This is the main sheet of a manure blade: it has the cutting edge and ties the welded blade together.

Use d for depth rearward from the cutting edge, h for height above it and y from the centre line. Two flat wing panels form the outer back. Their front faces run from d 62 at y ±125 to d 35 at y ±357, and the lift arms' brackets bolt to them 170 to 205 mm from the centre. End plates close the blade, with inner faces at y ±357. A rail for a rubber lip is welded behind the lower face at d 18, over y ±300.

The blade pushes with 450 N, centred near d 30, h 48, and carries 10 kg. To scrape, it is held with its steel edge 7 mm clear of the concrete, and the rubber lip wipes the floor. It is rammed into walls. Stay below h 350 so that the camera sees over it. 200 a year.

The edge must slide under the muck and the back must hold it, in one stiff piece that joins the wings. I cut it from 3 mm 304 and fold it twice: a ramp rising two in one from the edge, an upright back, and a top flange coming forward at h 314.

Ramp and flange run the full 714 mm between the end plates. The back is only 250 mm wide, in the middle, where the blade is deepest. Outside that the depth tapers and the wings fill the gap. A back that followed the taper in the same sheet would need bends that cross each other; this way both folds are straight.

Beside the back, the flange stops at the bend line for about 34 mm and then follows the wing. The wing can then be welded along it without fouling the 4 mm bend. Flange and ramp stand off the back and stiffen it between the arms.

CAD program (CadQuery, mm):

```python
"""Blade. Top flange, middle of the back and ramp in one sheet; the wings close the gaps between them."""

from math import atan2, cos, degrees, radians, sin, tan
import cadquery as cq

SIDES = (-1, 1)  # left, right
BEND_R = {1.5: 1.5, 2: 2.5, 2.5: 3, 3: 4, 4: 5, 5: 6.5}  # inside radius for each sheet thickness
BLADE_T = 3
BLADE_HALF = 360
BLADE_H = 314
BLADE_DEEP, BLADE_END, BLADE_FLAT, BLADE_RAMP = 62, 35, 125, 2  # the ramp rises 2 in 1
RAMP_RISE = degrees(atan2(BLADE_RAMP, 1))
WING_RUN = BLADE_HALF - BLADE_T - BLADE_FLAT
WING_ANGLE = degrees(atan2(BLADE_DEEP - BLADE_END, WING_RUN))

r, back, far = BEND_R[BLADE_T], BLADE_DEEP + BLADE_T, BLADE_HALF - BLADE_T
rise_cos, rise_sin = cos(radians(RAMP_RISE)), sin(radians(RAMP_RISE))
foot = (BLADE_T * rise_sin, -BLADE_T * rise_cos)
ramp_l = (back - foot[0]) / rise_cos
ramp_flat, ramp_end = ramp_l - (r + BLADE_T) * tan(radians(45 - RAMP_RISE / 2)), (BLADE_END - foot[0]) / rise_cos
ramp = cq.Plane(origin=(0, 0, 0), xDir=(rise_cos, 0, rise_sin), normal=(-rise_sin, 0, rise_cos))

blade = (
    cq.Workplane("XZ")
    .polyline([
        foot,
        (back, foot[1] + BLADE_RAMP * (back - foot[0])),
        (back, BLADE_H),
        (0, BLADE_H),
        (0, BLADE_H - BLADE_T),
        (BLADE_DEEP, BLADE_H - BLADE_T),
        (BLADE_DEEP, BLADE_RAMP * BLADE_DEEP),
        (0, 0),
    ])
    .close()
    .extrude(BLADE_FLAT, both=True)
    .edges("|Y and >>X[-2]").fillet(r)  # inside of the bends
    .edges("|Y and >X").fillet(r + BLADE_T)  # outside of the bends
)

clip = BLADE_FLAT + r / tan(radians(WING_ANGLE))
start = min(ramp_flat, (BLADE_DEEP - foot[0]) / rise_cos)
for s in SIDES:
    top_wing = (
        cq.Workplane("XY", origin=(0, 0, BLADE_H))
        .polyline([
            (0, s * BLADE_FLAT),
            (BLADE_DEEP - r, s * BLADE_FLAT),
            (BLADE_DEEP - r, s * clip),
            (BLADE_END, s * far),
            (0, s * far),
        ])
        .close()
        .extrude(-BLADE_T)
    )
    ramp_wing = (
        cq.Workplane(ramp)
        .polyline([(0, s * BLADE_FLAT), (start, s * BLADE_FLAT), (ramp_end, s * far), (0, s * far)])
        .close()
        .extrude(-BLADE_T)
    )
    blade = blade.union(top_wing).union(ramp_wing)

result = blade
```
